- Housing for either the camera or the infrared lamp of a patrol robot; one pod sits at each end of a tilting shaft. Datum: the shaft's axis, midway across the pod's width; mm.
- Inside: a camera block 50 wide and 62 high on a 10 high sled, or a round lamp board of 79 diameter.
- Shaft side: a hub lies against the inner wall, which must be 40 from the middle. Its spigot is 24 across, and it has four M4 threads on a 35 circle at 45°. The turret's end is 46 from the middle, so nothing may stand proud.
- Both ends: sealed caps, 8 thick on gaskets squeezed to 0.8, each with M3 screws at (±36, ±28). Their outer faces lie 93 ahead of the axis and 137 behind it.
- M4 screws 40 ahead of and 70 behind the axis, for a sunshade on top and the sled below.
- Torque: 8 N m. Optics: 0.5 kg.
- Rain, IP54. Length at most 240.
- 200 a year.

Camera and lamp both need a long, straight, closed tube with threads at its ends. That is an extrusion: 6063, sawn to 212.4 mm, with the same section all along.

The section is 86 mm wide and 102 mm high, with its top and bottom curved to a 104 mm circle and flat in the middle. Side walls are 3 mm thick, which just hides a countersunk M4 head of 2.5 mm, so the shaft side stays flat towards the turret. Floor and roof are 5 mm thick at the middle.

Four solid ribs, 10 mm across, run along the corners of the room. They clear the 79 mm lamp board and are drilled and tapped M3, 9 mm deep, at both ends. The holes are blind and the room is a single void, so the die needs one core and water finds no way along the threads.

At the hub, 8 N m over four screws on a 17.5 mm radius is 114 N each.

The 4.5 mm holes for shade and sled go through roof and floor in line. That makes the body fit the other side when it is turned over. Against rain, the shade's nuts inside the roof and the sled's screw heads under the floor each need an O-ring. So do the hub's four countersunk screws, and the hub itself is bedded in sealant on the inner wall.

CAD program (CadQuery, mm):

```python
"""Pod body. An extrusion with one void and four solid bosses, which are drilled and tapped blind at both ends. Turned over, it serves on the other side.

The origin is on the shaft's axis, midway across the pod; z points ahead, y up, and the shaft side is at -x.
"""

import math
import cadquery as cq


def circle_of(d, count, start=0):
    """Points on a bolt circle."""
    return [(d / 2 * math.cos(a), d / 2 * math.sin(a)) for a in (math.radians(start + 360 * k / count) for k in range(count))]


def corners(a, b, x=0, y=0):
    """Four points, a and b to each side of x, y."""
    return [(x + i * a, y + j * b) for j in (-1, 1) for i in (1, -1)]


PITCH = {2: 0.4, 3: 0.5, 4: 0.7, 5: 0.8, 6: 1, 8: 1.25, 10: 1.5}
CORE = {2: 1.6, 3: 2.5, 4: 3.3, 5: 4.2, 6: 5, 8: 6.8}  # tap drills
CLEAR = {2: 2.4, 3: 3.4, 4: 4.5, 5: 5.5, 6: 6.6, 8: 9, 10: 11}
COUNTERSINK = 2.24  # ISO 10642: the head's diameter over the thread's
GASKET_SQUEEZED = 0.8
POD_W = 86
POD_H = 102
POD_D = 104
POD_CORNER = 10
POD_WALL, POD_FLOOR = 3, 46
POD_FRONT, POD_REAR, CAP_T = 93, -137, 8
POD_ENDS = (POD_REAR + CAP_T + GASKET_SQUEEZED, POD_FRONT - CAP_T - GASKET_SQUEEZED)
CAP_SCREWS = corners(36, 28)
POD_BOSS_D = 10
POD_THREAD = 9
SHADE_FRONT = 112
SHADE_REAR = -142
SHADE_SCREWS = [(SHADE_FRONT + SHADE_REAR) / 2 + z for z in (55, -55)]
POD_PILOT = 24
POD_HUB_SCREWS = circle_of(35, 4, 45)


def facing(origin, z, x=(1, 0, 0)):
    return cq.Workplane(cq.Plane(origin=origin, xDir=x, normal=z))


def level(z):
    return cq.Workplane("XY", origin=(0, 0, z))


def drill_depth(d, depth):
    return depth + 3 * PITCH[d]


def tapped(body, z, points, d, depth):
    """Blind threads, drilled three pitches deeper. They go in under the level z, or above it if the depth is negative."""
    drilled = math.copysign(drill_depth(d, abs(depth)), depth)
    threads = level(z).pushPoints(points).circle(d / 2).extrude(-depth)
    cores = level(z).pushPoints(points).circle(CORE[d] / 2).extrude(-drilled)
    return body.cut(threads).cut(cores)


def pod_outline(z, length):
    return (
        level(z).circle(POD_D / 2).extrude(length)
        .intersect(level(z).rect(POD_W, POD_H).extrude(length))
        .edges("|Z").fillet(POD_CORNER)
    )


def pod_room(z, length):
    return (
        level(z).circle(POD_D / 2 - POD_WALL).extrude(length)
        .intersect(level(z).rect(POD_W - 2 * POD_WALL, 2 * POD_FLOOR).extrude(length))
        .cut(level(z).pushPoints(CAP_SCREWS).circle(POD_BOSS_D / 2).extrude(length))
        .edges("|Z").fillet(1.5)
    )


POD_SIDE, POD_TOP = facing((-POD_W / 2, 0, 0), (-1, 0, 0), (0, 0, 1)), facing((0, POD_H / 2, 0), (0, 1, 0), (0, 0, 1))

rear, front = POD_ENDS
body = pod_outline(rear, front - rear).cut(pod_room(rear, front - rear))
body = tapped(body, front, CAP_SCREWS, 3, POD_THREAD)
body = tapped(body, rear, CAP_SCREWS, 3, -POD_THREAD)
body = (
    body.copyWorkplane(POD_SIDE)
    .pushPoints([(0, 0)]).hole(POD_PILOT, POD_WALL)
    .pushPoints(POD_HUB_SCREWS).cskHole(CLEAR[4], COUNTERSINK * 4, 90, POD_WALL)
)
body = (
    body.copyWorkplane(POD_TOP)
    .pushPoints([(z, 0) for z in SHADE_SCREWS]).hole(CLEAR[4], POD_H)
)

result = body
```
